This plate hangs the gearbox of a rack drive under a carriage and lets the fitter set the tooth mesh. From the gearbox axis: the gearbox has a 130 mm pilot, 10 mm long, a flange 170 mm square and four M10 screws on a 200 mm circle. An 80 mm hub passes down, and a 148 mm pinion begins 20 mm below the flange face. The carriage's underside is level with that face. It begins 90 mm behind the axis and has six 16 mm holes, at −66, 0 and 66 mm across and 110 and 154 mm back. Two jack screws push from one side, 106 and 158 mm back. In a fault, with the motor at its full peak, the rack pushes with 12.3 kN along the track and 4.5 kN across it. 40 a year.

Gearbox and carriage both bear on the plate's top face, so one flat plate joins them with no step to machine. It is S235, 15.88 mm thick, laser-cut to 184 × 264 mm. The pinion starts 20 mm down, so this thickness leaves 4 mm of air.

The gearbox seat is bored to 130 H7, 12 mm deep, in a cut hole of 122 mm that lets the hub through. Laser edges would not centre the gearbox well enough.

Six M12 threads take the clamping screws. In the carriage's 16 mm holes they can shift 2 mm each way while the jack screws push on the plate's edge. The screws are class 12.9 and must be tightened to 60 kN each. At a friction of 0.15 each then holds 9 kN, and all six 54 kN. The tooth load is 13 kN. It acts 70 mm beside the gearbox axis and 132 mm ahead of the middle of the screws, which gives a turning moment of 1.46 kN m. Together they load the worst corner screw with 7.2 kN. A preload of 40 kN would hold only 6 kN there, and the mesh could slip.

CAD program (build123d, mm):

```python
"""Drive plate. The gearbox axis is x = y = 0, and the carriage lies toward +y. z = 0 is the underside; the flange face lies on the top, at z = 15.88."""

from collections import namedtuple
from math import cos, radians, sin, tan
from build123d import *

PITCH = {3: 0.5, 4: 0.7, 5: 0.8, 6: 1, 8: 1.25, 10: 1.5, 12: 1.75, 14: 1.5, 16: 2, 18: 1.5, 22: 1.5, 24: 3, 30: 2, 45: 1.5, 74: 2}  # M14, M18, M22 and from M30 on fine
STOCK = 4
LEAD_IN = 1
DRILL_POINT = 140
POCKET_R = 8
Bolts = namedtuple("Bolts", "count circle thread length")
DRIVE_BOLTS = Bolts(4, 200, 10, 30)
DRIVE_PILOT = 130
DRIVE_HALF = 92
DRIVE_TAIL = 172
DRIVE_CLAMPS = ((-66, 0, 66), (110, 154))
THICK_PLATE_T = 15.88


def polar(radius, angle):
    return radius * cos(radians(angle)), radius * sin(radians(angle))


def ring(at, bolts):
    """The places of a bolt circle, half a pitch off the x axis."""
    return [at * Pos(*polar(bolts.circle / 2, 360 * (k + 0.5) / bolts.count)) for k in range(bolts.count)]


def grid(at, xs, ys):
    return [at * Pos(x, y) for x in xs for y in ys]


def pair(half, middle=0):
    return middle - half, middle + half


def outline(points):
    """A polygon; a third number rounds that corner."""
    with BuildSketch() as sketch:
        with BuildLine():
            Polyline([p[:2] for p in points], close=True)
        make_face()
        for u, v, radius in (p for p in points if len(p) == 3):
            fillet(sketch.vertices().sort_by_distance((u, v, 0))[0], radius)
    return sketch.sketch


def turned(profile):
    """A solid of revolution about z, from (radius, z) corners."""
    with BuildPart() as part:
        with BuildSketch(Plane.XZ):
            add(outline(profile))
        revolve(axis=Axis.Z)
    return part.part


def sleeve(outer_d, z0, z1, bore=0):
    return turned([(bore / 2, z0), (outer_d / 2, z0), (outer_d / 2, z1), (bore / 2, z1)])


def block(xs, ys, zs, radius=0):
    """A box between limits, with its upright edges rounded."""
    with BuildPart() as part:
        with Locations((sum(xs) / 2, sum(ys) / 2, sum(zs) / 2)):
            Box(abs(xs[1] - xs[0]), abs(ys[1] - ys[0]), abs(zs[1] - zs[0]))
        if radius:
            fillet(part.edges().filter_by(Axis.Z), radius)
    return part.part


Cut = namedtuple("Cut", "kind at d depth rough")


def bored(at, d, depth, cored=0):
    """An H7 seat with a flat floor and a lead-in."""
    return [Cut("bore", at, d, depth, cored)]


def tapped(places, thread, depth, drill_depth=0):
    return [Cut("tap", at, thread, depth, drill_depth or depth + 3 * PITCH[thread]) for at in places]


def pilot_drill(cut):
    if cut.kind == "tap":
        return round(cut.d - PITCH[cut.d] + 0.01, 1)
    return cut.d - (0.5 if cut.d > 13 else 0.2)


def twist_hole(d, depth, angle=DRILL_POINT):
    return turned([(0, 0.5), (d / 2, 0.5), (d / 2, -depth), (0, -depth - d / 2 / tan(radians(angle / 2)))])


def swarf(cuts):
    """What the cuts take away."""
    solids = []
    for cut in cuts:
        r = cut.d / 2
        if cut.kind in ("face", "spot"):
            solid = sleeve(cut.d, 0, cut.depth + 1)
        elif cut.kind == "strip":
            solid = block(pair(r), pair(cut.rough / 2), (0, cut.depth + 1))
        elif cut.kind == "window":
            solid = block(pair(r), pair(cut.rough / 2), (-cut.depth, 0.5))
        elif cut.kind == "pocket":
            solid = block(pair(r), pair(cut.rough / 2), (-cut.depth, 0.5), POCKET_R)
        elif cut.kind == "slot":
            solid = Pos(0, 0, -cut.depth) * obround(cut.d, cut.rough, cut.depth + 0.5)
        elif cut.kind == "bore":
            solid = turned([(0, 0), (r + LEAD_IN, 0), (r, -LEAD_IN), (r, -cut.depth), (0, -cut.depth)])
        elif cut.kind == "drill":
            solid = twist_hole(cut.d, cut.depth)
        else:
            solid = twist_hole(pilot_drill(cut), cut.rough) + sleeve(cut.d, -cut.depth, 0.5)
        solids.append(cut.at * solid)
    return solids


def plate(sketch, thickness):
    with BuildPart() as part:
        extrude(sketch, amount=thickness, dir=(0, 0, 1))
    return part.part


def obround(width, length, thickness):
    """Long in y, on z = 0."""
    with BuildSketch() as face:
        SlotOverall(length, width, 90)
    return plate(face.sketch, thickness)


ON_DRIVE_PLATE = Pos(0, 0, THICK_PLATE_T)
DRIVE_PLATE_SEAT = bored(ON_DRIVE_PLATE, DRIVE_PILOT, 12, DRIVE_PILOT - 2 * STOCK)
DRIVE_PLATE_CUTS = tapped(ring(ON_DRIVE_PLATE, DRIVE_BOLTS), 10, 19) + tapped(grid(ON_DRIVE_PLATE, *DRIVE_CLAMPS), 12, 20)


def drive_plate_blank():
    with BuildSketch() as face:
        with Locations((0, (DRIVE_TAIL - DRIVE_HALF) / 2)):
            RectangleRounded(2 * DRIVE_HALF, DRIVE_TAIL + DRIVE_HALF, 10)
        Circle(DRIVE_PILOT / 2 - STOCK, mode=Mode.SUBTRACT)
    return plate(face.sketch, THICK_PLATE_T)


blank = drive_plate_blank()
cuts = DRIVE_PLATE_SEAT + DRIVE_PLATE_CUTS
cores = ()

with BuildPart() as part:
    add(blank)
    for waste in (list(cores), swarf(cuts)):
        if waste:
            add(waste, mode=Mode.SUBTRACT)

result = part.part
```
